- The foot of a bell-shaped vacuum lid: it joins the lid's four walls and seals on a flat deck. 120 a year.
- Datum: the deck's top, at the middle of the lid's front edge; y to the rear.
- Lid outline: 400 wide, 300 deep.
- Walls: 12 mm plates of 6061 aluminium whose lower edges lie 11 above the deck. Sides and back are upright and flush with the outline. The front leans back 20° from a line 4.5 above the deck.
- Seal in the deck: 6 mm silicone cord in a groove with a 4.7 mm mouth. Its centreline runs 6 inside the outline, with R10 corners. At the middle of the rear a 10.5 mm hole on this line, as deep as the groove, lets the cutter in.
- At 95 kPa below atmosphere 10.6 kN presses the lid down, metal on metal beside the seal.
- The joint with the walls must be airtight. Electrolyte is wiped off daily.

If the four walls stood on the seal themselves, their corner joints would cross it, and each would be a possible leak. So the rim is one closed frame, milled from a single 6061 plate, and the walls are welded on top. Welding pulls it out of flat, so the sealing face is milled afterwards: 12 mm plate less 1 mm leaves the 11 that the walls ask for.

The side and rear bands are 12 wide, like the walls. With the seal along their middle, 3.7 mm of metal bears on the deck on each side of the groove's mouth; at the cutter's entry hole it is only 0.75 mm, so the rear band can't be made narrower there. The front band is 15.1 wide on the deck, because the leaning wall stands further back. The bearing area is about 11,100 mm², so the vacuum loads it with 10,600 / 11,100 = 1 MPa.

The inside corners are R6.5, which an end mill can cut. A 3 mm bevel round the upper inside edge makes room for the weld, which runs inside the chamber without a break.

The model, in build123d:

```python
"""Lid rim. A frame in one piece under the four walls, so that no joint crosses the seal. Its sealing face lies on z = 0, its front edge on y = 0."""

from math import cos, radians, tan
from build123d import *

LID_W = 400
LID_LEAN = 20
LID_LAND = 4.5
LID_D, WALL, RIM_STOCK = 300, 12, 1  # the rim's stock is faced off after welding
RIM_H, RIM_R, RIM_BEVEL = WALL - RIM_STOCK, 6.5, 3  # the rim's frame, its inside corners, and the bevel for its seam with the walls


def outer_front(height):
    """How far the outside of the lid's front lies behind its front edge, at a height above the deck."""
    return (height - LID_LAND) * tan(radians(LID_LEAN))


def inner_front(height):
    return outer_front(height) + WALL / cos(radians(LID_LEAN))


behind = (Align.CENTER, Align.MIN)
with BuildPart() as rim:
    with BuildSketch(Plane.YZ):
        Polygon((0, 0), (LID_D, 0), (LID_D, RIM_H), (outer_front(RIM_H), RIM_H), (0, LID_LAND), align=None)
    extrude(amount=LID_W / 2, both=True)
    with BuildSketch():
        with Locations((0, inner_front(RIM_H))):
            RectangleRounded(LID_W - 2 * WALL, LID_D - WALL - inner_front(RIM_H), RIM_R, align=behind)
    extrude(amount=RIM_H, mode=Mode.SUBTRACT)
    chamfer(rim.faces().sort_by(Axis.Z)[-1].inner_wires()[0].edges(), RIM_BEVEL)

result = rim.part
```
